A prosthetic thumb flexes on a hinge, and the hinge itself swings through 130°. This part is the link between the two. The swing axis is y, toward the wrist; the hinge pin is parallel to z at x 7, y 0.

- Thumb: a disc, 8.8 mm radius and 6 mm wide, on a 2.95 mm pin. It needs 45° of travel, from 10° open. Outside the disc's faces its body comes in to 6.8 mm from the pin, between flanks that lie 50° to each side of its middle line.
- Bearings: two, 10 mm bore and 4 mm wide, from y 13.5 to 22.7. A headed M5 screw keeps them from the wrist end.
- Swing drive: a 0.7 mm cord loop at 10.8 mm radius, y 11.25.
- Housing: an arc-shaped notch, radius 8.9 to 13.7 mm, y 13.5 to 20, 194° long, free for a stop. In mid-swing its middle is 38° from x toward z.
- The 0.7 mm tendon comes along the swing axis. A coupling cord rolls at 5.5 mm radius about the pin, z −4.3, and is anchored and trimmed here. An elastic, 1.7 mm thick when stretched, opens the thumb; it is knotted here at y 5.5, z 1.7.

A knock puts 40 N on the thumb's pad, 84 mm from the swing axis. Ten a year.

Fork, pulley, axle and stop all have to keep the same axis, so I print them as one piece of PA12. The stub is then milled to 9.97 mm for the bearings and the pin's bore is reamed. Tumbling smooths the grooves.

The fork's slot is 6.6 mm wide and its cheeks are round at 6.5 mm radius, 0.3 mm inside the thumb's body. Neck and chin stop that body at 48° of travel, just beyond the 45° needed. The stub ends at y 22.8, so its screw leaves the bearings 0.1 mm of play.

For the swing I add a lug on the pulley, 3.2 mm thick and 64° long: 194° less 64° leaves 130°. The knock gives 40 × 84 / 10.8 = 311 N on a face of 3.2 × 6.2 mm, or 16 MPa.

A 2.2 mm bore takes the tendon along the axis, so its pull doesn't swing the thumb. The coupling cord's stop bears on the flat side of the shoulder over one cheek, in a recess only 0.2 mm deep, so 2.3 mm of its 2.5 mm stand out. An M2 set screw trims the cord.

The part in build123d (millimetres):

```python
"""Thumb swivel. The fork of the thumb's first joint with its two stops and its cord's boss, the opposition pulley with its stop lug, and a hollow stub axle. Origin: on the opposition axis, which is the thumb's swing axis, level with the pin. With the thumb at rest Z points down, so the upper cheek lies at minus Z."""

import math
from collections import namedtuple
from build123d import *

SWIVEL_X = -36.5
SWIVEL_Z = 5
SWIVEL_DROOP = 10
CMC_OFFSET = 7
SWIVEL_RANGE = (-50, 80)
Knuckle = namedtuple("Knuckle", "radius half edge tail rim root open shut tongue width drum boss sheave side lobe")
MCP = Knuckle(13.5, 8.1, 5.5, 15, 7, 9, 0, 90, 6, 7, 10, 5.5, 0, 1, 260)
PIP = Knuckle(9.6, 8, 6.5, 20, 3, 7, 0, 100, 3.5, 7, 0, 3, 5.5, -1, 250)
THUMB_KNUCKLE = Knuckle(9.6, 8, 6.5, 11, 3, 7, -12, 46, 4.5, 7, 7, 5.8, 4.5, 1, 225)
PLAY = 0.3
SLIP = 0.2
PRESS = 0.08
LEAD_IN = 0.3
PIN_HOLE = 3
PIN_THUMB = 15.6
CORD_D = 0.7
CORD_BORE = 2
CORD_HOLE = 1.2
CORD_LANE = 1.2
CORD_RIM, RIM_CROWN = 0.5, 0.4  # the rim that keeps a coupling cord on its boss or sheave: its height, and its crown, which is half as wide as its foot
CORD_STOP = 2.6
STOP_WALL = 1
Trimmer = namedtuple("Trimmer", "at push slope")
TRIMMERS = {MCP: Trimmer(11.2, -1, 0), PIP: Trimmer(9.6, 1, 54), THUMB_KNUCKLE: Trimmer(10.4, 1, 0), None: Trimmer(11.3, 1, 0)}  # the last is the swivel's
TRIM_LENGTH = 5
TRIM_SPAN = 2.8
TRIM_POST = 1.5
TRIM_TRAVEL = 2.6
ELASTIC_BORE = 2.6
KNOB_R, KNOB_TOP, KNOB_FOOT, KNOB_EDGE, CHEEK_TOP = 6.5, 11.5, 8, 4.5, 7
DISC_R = 8.8
DISC_WIDTH = 6
CMC_BOSS = 5.5
CMC_ELASTIC = 5
ELASTIC_SHIFT = 1.7
SHELF_ARC = 50
CMC_LEVEL = -(DISC_WIDTH / 2 + PLAY + CORD_LANE / 2)  # of the coupling cord, in the upper cheek
CMC_OPEN, CMC_SHUT, CMC_STOP_R = -11, 37, 9.6  # the flanks of the thumb's body, SHELF_ARC to each side of its middle, meet the neck and the chin
PULLEY_R, PULLEY_RIM, PULLEY_FRONT, PULLEY_WIDTH, PULLEY_KNOT = 10.8, 11.5, 9.5, 3.5, 2.4
SWING_LUG_R, SWING_LUG_ARC, SWING_LUG_DEPTH, SWING_LUG_ROOT, SWING_NOTCH_AT = (9.2, 12.4), 32, 6.5, 0.9, -147
SHOULDER, SHOULDER_EDGE = (-8.3, 9, 0.3), 3.5  # the swivel is full from its pulley to the knob: x0, x1, front
NECK_IN, NECK_BRIDGE, CHIN, SLOT_ROOT, CMC_ANCHOR = -5, 2.5, (2, -8.2), 9.1, 8.2
BEARING_WIDTH = 4
BEARING_INNER = 11.6
BEARING_GAP = 1.2
BLOCK_FRONT = PULLEY_FRONT + PULLEY_WIDTH + 0.5
BLOCK_LENGTH = 2 * BEARING_WIDTH + BEARING_GAP
STUB_D, STUB_END = 9.97, BLOCK_FRONT + BLOCK_LENGTH + 0.1  # the axle screw seats on the stub, and leaves the bearings end play
PIN_SEAT_DEPTH = PIN_THUMB + 1.5
HAND_SERVO_X, HAND_SERVO_Z = -16.5, -4
STOP_LENGTH = 2.5
M2 = 2
SCREW_PILOT = 1.7
INSERT_M5 = (5, 6, 6)
SWING_MIDDLE = sum(SWIVEL_RANGE) / 2
TO_PULLEY = Vector(SWIVEL_X - HAND_SERVO_X, 0, SWIVEL_Z - HAND_SERVO_Z)
CUT, KEEP = Mode.SUBTRACT, Mode.INTERSECT


def outline(corners, plane=Plane.XY, grow=0):
    """A face through corners (u, v, radius), grown all round."""
    points, runs = [Vector(u, v) for u, v, _ in corners], []
    hand = math.copysign(1, sum(a.cross(b).Z for a, b in zip(points, points[1:] + points[:1])))
    for k, (p, (_, _, r)) in enumerate(zip(points, corners)):
        a, b = (points[k - 1] - p).normalized(), (points[(k + 1) % len(points)] - p).normalized()
        half, inward, convex = math.radians(a.get_angle(b)) / 2, (a + b).normalized(), hand * math.copysign(1, b.cross(a).Z)
        room = 0.49 * min((points[k - 1] - p).length, (points[(k + 1) % len(points)] - p).length)
        p, r = p - inward * (convex * grow / math.sin(half)), min(r, room * math.tan(half)) + convex * grow if r else 0
        runs.append([p + a * (r / math.tan(half)), p + inward * (r / math.sin(half) - r), p + b * (r / math.tan(half))] if r > 0 else [p])
    edges = []
    for run, after in zip(runs, runs[1:] + runs[:1]):
        if len(run) > 1:
            edges.append(Edge.make_three_point_arc(*run))
        edges.append(Edge.make_line(run[-1], after[0]))
    return plane * Face(Wire(edges))


def prism(corners, plane=Plane.XY, start=-300, end=300, grow=0):
    """That outline, drawn along the plane's normal."""
    return Solid.extrude(outline(corners, plane.offset(start), grow), plane.z_dir * (end - start))


def rod(a, b, d):
    way = Vector(b) - Vector(a)
    return Solid.make_cylinder(d / 2, way.length, Plane(a, z_dir=way))


def seat_bore(mouth, end, d):
    """A bore for a fit, with a lead-in at its mouth."""
    way = Vector(end) - Vector(mouth)
    return rod(mouth, end, d) + Solid.make_cone(d / 2 + LEAD_IN, d / 2, LEAD_IN, Plane(mouth, z_dir=way))


def across_y(corners, y0, y1, grow=0):
    """An outline in (x, z), from y0 to y1."""
    return prism(corners, Plane.XZ, -y1, -y0, grow)


def boss_level(joint):
    """How far to the side the coupling cord lies that leaves this joint."""
    return joint.side * (joint.width / 2 + PLAY + CORD_LANE / 2)


def groove_level(level):
    """On its boss a cord steps out from that level, behind the rim."""
    return level + math.copysign(RIM_CROWN, level)


def cord_rim(radius, face, inward):
    """The rim on the open face of a boss or sheave. It keeps the coupling cord out of the gap between tongue and cheek."""
    root, crown, foot = radius - CORD_D / 2, face + inward * RIM_CROWN, face + 2 * inward * RIM_CROWN
    return turned((0, face), (root + CORD_RIM, face), (root + CORD_RIM, crown), (root, foot), (0, foot))


def boss_recess(boss, level, corners):
    """What is taken out of a cheek round the boss that its coupling cord rolls on."""
    side = math.copysign(1, level)
    face, floor = level - side * CORD_LANE / 2, groove_level(level) + side * CORD_LANE / 2
    return prism(corners, Plane.XY, *sorted((face, floor))) - rod((0, 0, -20), (0, 0, 20), 2 * boss - CORD_D) - cord_rim(boss, face, side)


def cord_line(joint):
    """The line of the coupling cord behind a boss, at its trimmer: Y is the way that the screw pushes."""
    boss, level = (joint.boss, boss_level(joint)) if joint else (CMC_BOSS, CMC_LEVEL)
    return Pos(-TRIMMERS[joint].at, boss, level) * Rot(90 - 90 * TRIMMERS[joint].push, 0, 0)


def stop_seat(joint):
    """Where that cord's stop bears. X is the way that the cord pulls."""
    slope = TRIMMERS[joint].slope
    return cord_line(joint) * Pos(-TRIM_SPAN, 0) * Rot(0, 0, slope) * Pos(-STOP_WALL - (TRIM_POST if slope else 0), 0)


def cord_anchor(joint, mouth):
    """Behind a boss: the trimmer's bay between two rounded posts, its screw's hole, a short way on, and the pocket of the cord's stop, out to its mouth."""
    side, deep, line, seat = CORD_HOLE / 2, TRIM_TRAVEL + CORD_D / 2, cord_line(joint), stop_seat(joint)
    (x0, y0, _), (x1, y1, _) = ((line.inverse() * seat * Pos(-0.5, way * side)).position for way in (-1, 1))
    corner = side * math.tan(math.radians(TRIMMERS[joint].slope / 2))
    bay = [(x0, y0, 0), *[(corner - TRIM_SPAN, -side, TRIM_POST)] * bool(corner), (2 * TRIM_SPAN, -side, 0), (2 * TRIM_SPAN, side, 0), (TRIM_SPAN - side, side, TRIM_POST),
           (M2 / 2, deep, 0), (-M2 / 2, deep, 0), *[(side - TRIM_SPAN, side, TRIM_POST)] * (not corner), (x1, y1, 0)]
    return [line * prism(bay, Plane.XY, -side, side), line * rod((0, -TRIM_LENGTH, 0), (0, deep, 0), SCREW_PILOT), line * rod((0, -TRIM_LENGTH + side, 0), (0, -20, 0), M2 + SLIP),
            rod(seat.position, mouth, CORD_STOP)]


def behind_stop(joint, length):
    return (stop_seat(joint) * Pos(-length, 0)).position


def sector(r0, r1, start, end, z=0):
    with BuildSketch(Plane.XY.offset(z)) as sketch:
        with BuildLine():
            inner, outer = CenterArc((0, 0), r0, start, end - start), CenterArc((0, 0), r1, start, end - start)
            Line(inner @ 0, outer @ 0)
            Line(inner @ 1, outer @ 1)
        make_face()
    return sketch.sketch


def pulley_knot():
    """The way to the side of the pulley that faces away from its spool in the middle of the swing."""
    return TO_PULLEY.normalized().rotate(Axis.Y, SWIVEL_DROOP - 180 - SWING_MIDDLE)


def about_swivel(r0, r1, middle, half, y0, y1):
    """A sector round the opposition axis; angles run from X toward Z."""
    return Solid.extrude((Plane.XZ.offset(-y0) * sector(r0, r1, middle - half, middle + half)).face(), Vector(0, y1 - y0, 0))


def swivel_shoulder():
    """The pulley's round, carried on over the upper cheek. Beside the slot it goes deeper, round the trimmer."""
    (x0, x1, front), slot = SHOULDER, DISC_WIDTH / 2 + PLAY
    with BuildPart() as part:
        add(rod((0, front, 0), (0, PULLEY_FRONT, 0), 2 * PULLEY_RIM))
        fillet(part.edges().sort_by(Axis.Y)[0], SHOULDER_EDGE)
        add(across_y([(x0, -20, 0), (x1, -20, 0), (x1, -slot, 0), (CMC_OFFSET - DISC_R - PLAY, -slot, 0), (CMC_OFFSET - DISC_R - PLAY, CMC_LEVEL + M2 + PLAY, 0), (x0, CMC_LEVEL + M2 + PLAY, 0)], 0, 20), mode=KEEP)
    return part.part


def turned(*profile):
    """A round piece from its half section (r, z)."""
    with BuildPart() as part:
        with BuildSketch(Plane.XZ):
            Polygon(*profile, align=None)
        revolve(axis=Axis.Z)
    return part.part


back, middle, slot = PULLEY_FRONT + PULLEY_WIDTH, PULLEY_FRONT + PULLEY_WIDTH / 2, DISC_WIDTH / 2 + PLAY
chin, neck = ((CMC_OFFSET + CMC_STOP_R * math.cos(a), CMC_STOP_R * math.sin(a), 0) for a in map(math.radians, (-SHELF_ARC - CMC_SHUT, SHELF_ARC - CMC_OPEN)))
with BuildPart() as part:
    with Locations((CMC_OFFSET, 0)):
        Cylinder(KNOB_R, 2 * KNOB_TOP)
    fillet(part.edges().filter_by(Plane.XY), KNOB_EDGE)
    split(bisect_by=Plane.XY.offset(KNOB_FOOT), keep=Keep.BOTTOM)
    extrude(outline([(NECK_IN, PULLEY_FRONT + 0.8, 0), (NECK_IN, NECK_BRIDGE - 1, 2), (*CHIN, 2), chin, (CMC_OFFSET, 0, 0), neck, (neck[0] - 1, PULLEY_FRONT + 0.8, 0)]), CHEEK_TOP - 1, both=True)
    extrude(outline([(-20, -20, 0), (20, -20, 0), (20, SLOT_ROOT, 0), (NECK_IN + 2, SLOT_ROOT, 0), (NECK_IN + 2, NECK_BRIDGE, 0), (-20, NECK_BRIDGE, 0)]), slot, both=True, mode=CUT)
    add(swivel_shoulder())
    with BuildSketch():
        Polygon((0, PULLEY_FRONT), (PULLEY_RIM, PULLEY_FRONT), (PULLEY_RIM, middle - 0.8), (PULLEY_R - CORD_D / 2, middle), (PULLEY_RIM, middle + 0.8), (PULLEY_RIM, back),
                (BEARING_INNER / 2, back), (BEARING_INNER / 2, BLOCK_FRONT), (STUB_D / 2, BLOCK_FRONT), (STUB_D / 2, STUB_END - LEAD_IN), (STUB_D / 2 - LEAD_IN, STUB_END), (0, STUB_END), align=None)
    revolve(axis=Axis.Y)
    add(seat_bore((0, STUB_END, 0), (0, STUB_END - INSERT_M5[2] - 1, 0), INSERT_M5[1] - PRESS), mode=CUT)
    add(about_swivel(*SWING_LUG_R, SWING_NOTCH_AT + 180 - SWIVEL_DROOP + SWING_MIDDLE, SWING_LUG_ARC, back - SWING_LUG_ROOT, BLOCK_FRONT + SWING_LUG_DEPTH - PLAY))
    add(rod((0, 0, 0), (0, STUB_END, 0), CORD_BORE + SLIP), mode=CUT)
    add(seat_bore((CMC_OFFSET, 0, KNOB_FOOT), (CMC_OFFSET, 0, KNOB_FOOT - PIN_SEAT_DEPTH), PIN_HOLE), mode=CUT)
    lane = [(-CMC_ANCHOR, CMC_BOSS - CORD_LANE / 2, 0), (0, CMC_BOSS - CORD_LANE / 2, 0), (0, 0, 0), (KNOB_R + 1, -KNOB_R / 2, 0), (KNOB_R + 1, CMC_BOSS + CORD_LANE / 2, 0), (-CMC_ANCHOR, CMC_BOSS + CORD_LANE / 2, 0)]
    add([Pos(CMC_OFFSET, 0) * way for way in (boss_recess(CMC_BOSS, CMC_LEVEL, lane), *cord_anchor(None, behind_stop(None, STOP_LENGTH)))], mode=CUT)
    add(rod((NECK_IN - 1, CMC_ELASTIC + 0.5, ELASTIC_SHIFT), (0, CMC_ELASTIC + 0.5, ELASTIC_SHIFT), ELASTIC_BORE), mode=CUT)  # the elastic is knotted behind this bridge
    add(Pos(0, middle, 0) * rod(pulley_knot() * (PULLEY_R - 2), pulley_knot() * (PULLEY_RIM + 1), PULLEY_KNOT), mode=CUT)  # takes the knot in the opposition cord

result = part.part
```
